Two hydraulic hoses run lengthwise through a hollow beam of a driverless carrier, past a turning wheel. They need a guarded way there.

Distances are from the wheel's axle and from the inside face of the beam's side plate.

- Hoses: two, 13 mm outside, with G1/4 ends, minimum bend radius 50 mm.
- Wheel: 254 mm diameter; its flank is 29.5 mm from the side plate.
- Two cross plates have notches against the side plate, 26 mm wide, from 53 to 143 mm above the axle. The plates lie 171 to 180.5 mm ahead of the axle and 174.5 to 184 mm behind it.
- Hand openings in the beam's floor begin 221 mm ahead and 249 mm behind; the hoses must be within reach there.
- The hoses must be replaceable without dismantling the beam.
- Painted inside the beam; coolant and chips may enter.
- 20 a year.

The wheel leaves a strip 29.5 mm wide and the notches only 26, so the hoses must lie one above the other. A standard rectangular steel tube of 25.4 × 50.8 mm, set upright, does that. It slips into the notches with 0.6 mm to spare and stays 4 mm off the wheel. With 2 mm walls it is 21.4 × 46.8 mm inside, so two 13 mm hoses still have 20.8 mm of spare height and can be drawn through. The nuts on their ends, 19 mm across flats, pass one at a time, with two flats toward the tube's sides.

I saw it to 405 mm. That takes it 15 mm past the front cross plate and 25 mm past the rear one, so the hoses never touch a cut plate edge, and both mouths stop short of the hand openings. It is S235, welded to the side plate and painted with the beam. The tube's own rounded corners, 4 mm outside, stay as they are, and nothing is drilled. The hoses bend and rub at both mouths, and a sharp sawn edge would cut into them, so the inner edges there are rounded to 1 mm, half the wall. This is done before the tube is welded in, while both ends are easy to reach.

CAD program (build123d, mm):

```python
"""Hose conduit.

X runs rearward from the front mouth, which is 196 mm ahead of the wheel's axle; Z is up.
The origin is in the tube's middle, 12.7 mm from the side plate and 88 mm above the axle.
"""

from build123d import *

CONDUIT, CONDUIT_WALL, CONDUIT_R = (25.4, 50.8), 2, 4  # width and height, wall, outer corner radius
HOSE_CONDUIT_LENGTH = 405
MOUTH_R = 1  # on the inner edges of both mouths, where the hoses bend and rub


def tube_section(plane, width, height, wall, r):
    with BuildSketch(plane) as section:
        RectangleRounded(width, height, r)
        RectangleRounded(width - 2 * wall, height - 2 * wall, r - wall, mode=Mode.SUBTRACT)
    return section.sketch


length = HOSE_CONDUIT_LENGTH

with BuildPart() as duct:
    extrude(tube_section(Plane.YZ, *CONDUIT, CONDUIT_WALL, CONDUIT_R), amount=length)
    mouths = duct.faces().filter_by(Axis.X)
    fillet([edge for mouth in mouths for wire in mouth.inner_wires() for edge in wire.edges()], MOUTH_R)

result = duct.part
```
